Spindle for a small rotary table, 600 a year, turned by a worm wheel; heights from its tail end.

- 0: brake disc, twelve M5 on 40 mm, 205 N m
- 42 to 58: bearing 6010, circlip DIN 471 50 x 2
- 60 to 82.5: worm wheel, bore 56; on a 72 mm circle, six M6 screws reach 92 and two opposite 6 mm dowels, midway between screws, reach 93
- 82.5 to 96: its hub, bore 87, clamping only the bearing ring
- 96 to 112: preloaded crossed roller bearing, bore 90, inner ring 109.5 outside
- 116 to 126: seal on 105 mm
- 141: 60 H7 bore for 35 mm spigots, four M8 on 75 mm, 10 H7 pin hole midway between two at 41 mm radius, 25 mm passage

Thrust 8,800 N, tilt 220 N m. Coolant splashes the face. Angle readable to 10 degrees.

A seal and two bearings run on this piece, so it needs hard, true seats: 42CrMo4, turned from bar, nitrided and ground. Forging dies wouldn't pay at 600 a year.

The wheel must clamp only the bearing ring. The flange that takes its screws therefore starts at 83, 0.5 mm above the wheel's face, and the bearing seat starts at 97, 1 mm inside the ring. The seat is 89.995 mm, since an interference would alter the preload. A 101 mm shoulder takes the thrust and keeps the 105 mm nose 1 mm off the ring.

The 56 mm pilot begins at 58, so the tail bearing rests on it and not on the wheel. Reliefs 3 mm wide let the grinding wheel run out at each ground shoulder. A 30 mm passage leaves 2.5 mm of metal on both sides of the M5 threads. Marks every 5 degrees, without figures, are engraved above the seal's track and counted from the pin hole.

The model, in FreeCAD:

```python
"""Spindle."""

import FreeCAD as App
import Part
from FreeCAD import Vector

EDGE = 0.5  # usual chamfer
RELIEF_W, RELIEF_DEPTH = 3, 0.4  # run-out for the grinding wheel
NOSE_D, NOSE_H, NOSE_CHAMFER = 105, 28, 1
BORE_D, MOUTH_D, MOUTH_H = 60, 63, 2.5  # centring bore 60 H7
BORE_DEPTH, THROUGH_D = 40, 30
FIXTURE_N, FIXTURE_PCD, FIXTURE_START, FIXTURE_M, FIXTURE_SINK = 4, 75, 45, 8, 9.2  # M8, ISO 261
FIXTURE_TAP, FIXTURE_CORE, FIXTURE_DRILL = 16, 6.8, 20
PIN_D, PIN_R, PIN_ANGLE, PIN_SINK = 10, 41, 270, 11.2  # timing pin hole 10 H7
PIN_DEPTH, PIN_CORE, PIN_DRILL = 15, 9.8, 17
TICK_STEP, TICK_FOOT, TICK_LONG, TICK_SHORT, TICK_DEPTH = 5, 9.5, 4.5, 3, 0.35  # 60 degree vee
BEARING_BORE = 90
BEARING_W = 16
WHEEL_W = 22.5
WHEEL_BORE = 56
HUB_H = 13.5
SCREW_N = 6
SCREW_PCD = 72
SCREW_M = 6
SCREW_TAP, SCREW_CORE, SCREW_DRILL, SCREW_SINK = 11, 5, 14, 6.8
DOWEL_N, DOWEL_D, DOWEL_L, DOWEL_ANGLE = 2, 6, 20, 90
DOWEL_CORE = 5.8  # drilled so; reamed and honed to 6 together with the wheel, once that is clocked and screwed on
DOWEL_SEAT = DOWEL_L / 2  # down to the floor of the spindle's hole; the pin's flat lets the air out
TAIL_D, TAIL_L = 50, 60
JOURNAL_L, TAIL_BEARING_W = 58, 16  # 50 h6 for the table's bearing 6010, between the pilot's shoulder and a circlip
CLIP_D, CLIP_W = 47, 2.15  # groove for a circlip DIN 471 50 x 2
BRAKE_N, BRAKE_PCD, BRAKE_M = 12, 40, 5  # M5, ISO 261, for the table's brake disc
BRAKE_TAP, BRAKE_CORE, BRAKE_DRILL, BRAKE_SINK = 10, 4.2, 13, 5.6
SEAT_PLAY = 0.005  # at most: ground to the ring's measured bore, so that its preload stays as bought
PILOT_PLAY = 0.01  # the wheel is clocked true within it
SEAT_D, PILOT_D = BEARING_BORE - SEAT_PLAY, WHEEL_BORE - PILOT_PLAY
SHOULDER_D, SHOULDER_H, SEAT_L = 101, 1, 15  # the seat ends inside the ring, so that the hub clamps it
FLANGE_D, FLANGE_GAP = 86, 0.5  # the wheel stays clear of the flange that it is screwed to
LEAD_IN, PILOT_LEAD = 1, 0.2  # lead-in cones
CLIP_Z = JOURNAL_L - TAIL_BEARING_W - CLIP_W
WHEEL_TOP = TAIL_L + WHEEL_W
FLANGE_Z = WHEEL_TOP + FLANGE_GAP
BEARING_Z = WHEEL_TOP + HUB_H
SHOULDER_Z = BEARING_Z + BEARING_W
SEAT_Z = SHOULDER_Z - SEAT_L
NOSE_Z = SHOULDER_Z + SHOULDER_H
LENGTH = NOSE_Z + NOSE_H
FLOOR_Z = LENGTH - BORE_DEPTH
SHAFT_LINE = [(TAIL_D / 2 - EDGE, 0), (TAIL_D / 2, EDGE), (TAIL_D / 2, JOURNAL_L),
              (PILOT_D / 2 - PILOT_LEAD, JOURNAL_L), (PILOT_D / 2, JOURNAL_L + LEAD_IN), (PILOT_D / 2, FLANGE_Z),
              (FLANGE_D / 2 - EDGE, FLANGE_Z), (FLANGE_D / 2, FLANGE_Z + EDGE), (FLANGE_D / 2, SEAT_Z),
              (SEAT_D / 2 - EDGE, SEAT_Z), (SEAT_D / 2, SEAT_Z + LEAD_IN), (SEAT_D / 2, SHOULDER_Z),
              (SHOULDER_D / 2, SHOULDER_Z), (SHOULDER_D / 2, NOSE_Z), (NOSE_D / 2, NOSE_Z)]
NOSE_LINE = [(NOSE_D / 2 - NOSE_CHAMFER, LENGTH), (NOSE_D / 2, LENGTH - NOSE_CHAMFER)]
BORE_LINE = [(MOUTH_D / 2, LENGTH), (BORE_D / 2, LENGTH - MOUTH_H), (BORE_D / 2, FLOOR_Z),
             (THROUGH_D / 2 + EDGE, FLOOR_Z), (THROUGH_D / 2, FLOOR_Z - EDGE)]
TAIL_MOUTH_LINE = [(THROUGH_D / 2 + EDGE, 0), (THROUGH_D / 2, EDGE)]

ORIGIN, UP, DOWN = Vector(0, 0, 0), Vector(0, 0, 1), Vector(0, 0, -1)


def profile(points):
    """Face in the XZ plane from (radius, z) points."""
    corners = [Vector(r, 0, z) for r, z in points]
    return Part.Face(Part.makePolygon(corners + corners[:1]))


def groove(r, z, w, h):
    """Rectangle in the XZ plane from its lower inner corner."""
    return profile([(r, z), (r + w, z), (r + w, z + h), (r, z + h)])


def polar(shape, count, start):
    """Copies of a shape, evenly spaced around the Z axis."""
    return [shape.rotated(ORIGIN, UP, start + i * 360 / count) for i in range(count)]


def hole(r, z, axis, d, depth, core, drill, sink):
    """Drilled, tapped or reamed, and countersunk hole to cut at radius r."""
    mouth = Vector(r, 0, z)
    return Part.makeCylinder(core / 2, drill, mouth, axis).multiFuse([
        Part.makeCylinder(d / 2, depth, mouth, axis),
        Part.makeCone(sink / 2, 0, sink / 2, mouth, axis)]).removeSplitter()


section = profile(SHAFT_LINE + NOSE_LINE[::-1] + BORE_LINE + TAIL_MOUTH_LINE[::-1])
grooves = [groove(r - RELIEF_DEPTH, z - RELIEF_W, 2 * RELIEF_DEPTH, RELIEF_W) for r, z in (
    (TAIL_D / 2, JOURNAL_L), (PILOT_D / 2, FLANGE_Z), (SEAT_D / 2, SHOULDER_Z), (BORE_D / 2, FLOOR_Z + RELIEF_W))]
grooves.append(groove(CLIP_D / 2, CLIP_Z, TAIL_D - CLIP_D, CLIP_W))
spindle = section.cut(grooves).Faces[0].revolve(ORIGIN, UP, 360)

# Fixture threads and timing pin hole
holes = polar(hole(FIXTURE_PCD / 2, LENGTH, DOWN, FIXTURE_M, FIXTURE_TAP, FIXTURE_CORE, FIXTURE_DRILL, FIXTURE_SINK),
              FIXTURE_N, FIXTURE_START)
holes += polar(hole(PIN_R, LENGTH, DOWN, PIN_D, PIN_DEPTH, PIN_CORE, PIN_DRILL, PIN_SINK), 1, PIN_ANGLE)

# Threads and dowel holes for the wheel, threads for the brake disc
for z, pcd, count, start, d, depth, core, drill, sink in (
        (FLANGE_Z, SCREW_PCD, SCREW_N, 0, SCREW_M, SCREW_TAP, SCREW_CORE, SCREW_DRILL, SCREW_SINK),
        (FLANGE_Z, SCREW_PCD, DOWEL_N, DOWEL_ANGLE, DOWEL_D, DOWEL_SEAT, DOWEL_CORE, DOWEL_SEAT, SCREW_SINK),
        (0, BRAKE_PCD, BRAKE_N, 0, BRAKE_M, BRAKE_TAP, BRAKE_CORE, BRAKE_DRILL, BRAKE_SINK)):
    holes += polar(hole(pcd / 2, z, UP, d, depth, core, drill, sink), count, start)
spindle = spindle.cut(holes)

# Engraved scale
tip = Vector(NOSE_D / 2 - TICK_DEPTH, 0, LENGTH - TICK_FOOT)
side = Vector(1.5 * TICK_DEPTH, 0, 0)
half = Vector(0, 3 ** 0.5 / 2 * TICK_DEPTH, 0)
vee = Part.Face(Part.makePolygon([tip, tip + side - half, tip + side + half, tip]))
ticks = []
for length, start in ((TICK_LONG, 0), (TICK_SHORT, TICK_STEP)):
    ticks += polar(vee.extrude(Vector(0, 0, length)), 180 // TICK_STEP, start)
spindle = spindle.cut(ticks)

result = spindle.removeSplitter()
Part.show(result)
```
